The control units of a laser cutting machine hang on this part in a closed bay at the rear.

Datum: the lower fixing point next to the machine's middle (u outward, v up; mm).
- Four welded lugs, 30 square with M6 threads, at u 0 and 664, v 0 and 325. They hold it 13 off the wall behind.
- Computer, 3.2 kg: M4 screws at u 142, v 132 and 308.
- Height controller, 0.6 kg: M4 at u 342, v 132 and 308.
- Power supply, 0.9 kg: M4 at u 532, v 154.5 and 285.5.
- Circuit board: six M3 standoffs at u 257, 342 and 427, v -49 and 41.
- Earth connection, M6, at u 2, v -75.
- Free space: u -58 to 699, v -110 to 500. On the way in from the front, a fume box and the bay's outer flange leave only u -33 to 684.
- Units are changed from the front only. The part must be earthed.
- 200 a year.

Everything is fitted from the front and only 13 mm is free behind, so the panel itself has to hold the threads. In 4 mm plate an M4 screw gets almost six turns, enough for units of at most 3.2 kg. Thinner sheet would need nuts on the back.

The plate measures 700 x 442 mm. That takes in all units and the four lugs, with room left to the bay's walls on every side. On the way in, it clears the fume box by 15 mm and the bay's outer flange by 2 mm. It weighs about 10 kg, which one person can lift in with the units already mounted on the bench.

There are seventeen holes: four of 10 mm for the lugs, six tapped M4, six of 4.2 mm for clinched standoffs and one of 6 mm for a clinched earth stud. They are laser cut or drilled in a jig, and the M4 holes are then tapped. The usual 6.6 mm is too tight for welded lugs: it lets an M6 screw stray by 0.3 mm each way, where lugs 664 mm apart can be out by about 2 mm. Holes of 10 mm give each screw 2 mm each way, and washers 18 mm wide under the heads span them.

S235 is zinc plated rather than painted, so the earth tag and the units' back plates meet bare metal.

CAD program (OpenSCAD, mm):

```openscad
// Control panel. Its front is at z = 0. Seen from there, the brief's u runs to the left: x = -158 - u, y = 240 + v.
// Places at x > 0 lie on the drive panel beside it and cut nothing here.

$fn = 96;

E_PANEL_Y = [140, 840];
E_PANEL_Z = [140, 582];
E_PANEL_T = 4;
E_PANEL_CORNER = 5;
PANEL_LUG_HOLE = 10;  // for M6: the welded lugs can be 2 mm out, so an 18 mm washer goes under each head
UNITS = [  // height; place (x, y) on the panel
    [160, [-300, 460]],  // Industrial PC
    [160, [-500, 460]],  // Height controller
    [115, [-690, 460]],  // Power supply
];
UNIT_SCREW_D = 4;
BOARD_AT = [-500, 236];
STANDOFF_D = 4.2;
BOARD_POSTS = [for (x = [-85, 0, 85], y = [-45, 45]) [x, y]];
EARTH_STUD_D = 6;
PANEL_LUGS = [for (x = [-158, -822], y = [240, 565]) [x, y]];
EARTH_POINT = [-160, 165];

// A plate outline with round corners.
module rounded_rectangle(x, y, radius) {
    translate([x[0] + radius, y[0] + radius])
        offset(r = radius)
            square([x[1] - x[0] - 2 * radius, y[1] - y[0] - 2 * radius]);
}

module holes(d, points) {
    for (p = points)
        translate(p) circle(d = d);
}

// The screws through a unit's ears, above and below it.
module ear_screws(height) {
    pitch = height + 16;
    holes(UNIT_SCREW_D, [[0, -pitch / 2], [0, pitch / 2]]);
}

module panel() {
    translate([0, 0, -E_PANEL_T])
        linear_extrude(height = E_PANEL_T)
            difference() {
                rounded_rectangle([-E_PANEL_Y[1], -E_PANEL_Y[0]], E_PANEL_Z, E_PANEL_CORNER);
                holes(PANEL_LUG_HOLE, PANEL_LUGS);
                for (unit = UNITS)
                    translate(unit[1]) ear_screws(unit[0]);
                holes(EARTH_STUD_D, [EARTH_POINT]);
                translate(BOARD_AT) holes(STANDOFF_D, BOARD_POSTS);  // for clinch standoffs
            }
}

panel();
```
